A robot's connector box is closed by a 6 mm steel plate on a flat nitrile gasket. Tightened by feel, the screws would crush the rubber at some points and leave it slack at others. We want a small hard part at each screw that fixes the gap.

- Gasket: 2 mm thick, to be squeezed by 15 to 25 %.
- Screws: eight M6 with button heads, into a cast iron rim, at about 5 kN each.
- The gasket is 15 mm wide at its narrowest screws, whose centres lie 7 mm from its outer edge. At least 2 mm of rubber must remain on every side of the part.
- The holes in the gasket can be cut to suit.
- The box has to keep out water jets and dust.
- Eight per robot, 2400 a year.

I choose a steel ring round each screw, lying in a hole of the gasket. Once plate and rim both touch it, more torque only loads the ring, and the rubber stays at the ring's thickness. At 1.6 mm that is a squeeze of 20 %, the middle of the range.

The bore is 6.6 mm for an M6 screw. The outside is 9.5 mm, which leaves 2.25 mm of rubber toward the nearest edge and 3.25 mm toward the inside of the box. The ring's face is 37 mm², so 5 kN presses it with about 135 N/mm². C45 and the iron rim both stand that; a plastic ring would creep and let the gap close.

Its thickness is the only dimension that matters. Turning and parting off bar sets it, and tumbling takes off the burrs. There are no chamfers, so the narrow faces bear in full.

The model, in build123d:

```python
"""Gasket spacer."""

import math
from dataclasses import dataclass
from build123d import *

X, Y, Z = Vector(1, 0, 0), Vector(0, 1, 0), Vector(0, 0, 1)
EDGE = 0.5  # chamfer on turned corners
CLEARANCE = {3: 3.4, 4: 4.5, 5: 5.5, 6: 6.6, 8: 9, 10: 11, 12: 13.5, 16: 17.5}
GASKET_GAP = 0.8


def spot(axis, level, u=0, v=0):
    """The point at a level on X, Y or Z; u and v are its other two coordinates, in the order x, y, z."""
    return Vector(level, u, v) if axis.X else Vector(u, level, v) if axis.Y else Vector(u, v, level)


def outline(points):
    """A face through corners (u, v), or (u, v, radius) where the corner is rounded."""
    if sum(a[0] * b[1] - b[0] * a[1] for a, b in zip(points, [*points[1:], points[0]])) < 0:
        points = points[::-1]
    with BuildSketch() as face:
        Polygon(*[p[:2] for p in points], align=None)
        for u, v, radius in (p for p in points if len(p) > 2 and p[2]):
            fillet(face.vertices().sort_by_distance((u, v, 0))[0], radius)
    return face.sketch


def spun(profile, axis=Z, centre=(0, 0), mode=Mode.ADD):
    """Revolves corners (radius, level) about an axis."""
    origin, radial = spot(axis, 0, *centre), Y if axis.X else X
    revolve(Plane(origin, x_dir=radial, z_dir=radial.cross(axis)) * outline(profile), Axis(origin, axis), mode=mode)


def steps(start, *lands):
    """Corners (radius, level) of a stepped round, from lands (diameter, level at which it ends)."""
    corners = []
    for d, end in lands:
        corners += [(d / 2, start), (d / 2, end)]
        start = end
    return corners


def solid(side):
    """Closes one side of a profile along the axis."""
    return [(0, side[0][1]), *side, (0, side[-1][1])]


@dataclass(frozen=True)
class Turned:
    """A round piece: its outside and its bore as corners (radius, level) from one end to the other."""
    outside: list
    bore: list = ()
    edge: float = EDGE

    @property
    def profile(self):
        """The closed profile, every square outer corner chamfered."""
        corners = [*self.outside, *self.bore[::-1]] if self.bore else solid(self.outside)
        turn = math.copysign(1, self.outside[-1][1] - self.outside[0][1])
        broken = []
        for a, b, c in zip([corners[-1], *corners], corners, [*corners[1:], corners[0]]):
            back, on = Vector(*a) - Vector(*b), Vector(*c) - Vector(*b)
            if self.edge and b[0] and abs(back.dot(on)) < 1e-6 and on.cross(back).Z * turn > 0 and min(back.length, on.length) > 2 * self.edge:
                broken += [(b[0] + v.X / v.length * self.edge, b[1] + v.Y / v.length * self.edge) for v in (back, on)]
            else:
                broken.append(b)
        return broken


def machine(cuts):
    """Takes faces, seats and holes out of the piece in hand."""
    if cuts:
        add([shape for cut in cuts for shape in cut.shapes()], mode=Mode.SUBTRACT)


def end_washer(d, thickness, screw):
    return Turned(steps(0, (d, thickness)), steps(0, (CLEARANCE[screw], thickness)), 0)


def turned_piece(shape, *cuts):
    with BuildPart() as piece:
        spun(shape.profile)
        machine(cuts)
    return piece.part


GASKET = 2
GASKET_SPACER = end_washer(9.5, GASKET_GAP * GASKET, 6)  # the screws clamp through these, and so set the gasket's squeeze

result = turned_piece(GASKET_SPACER)
```
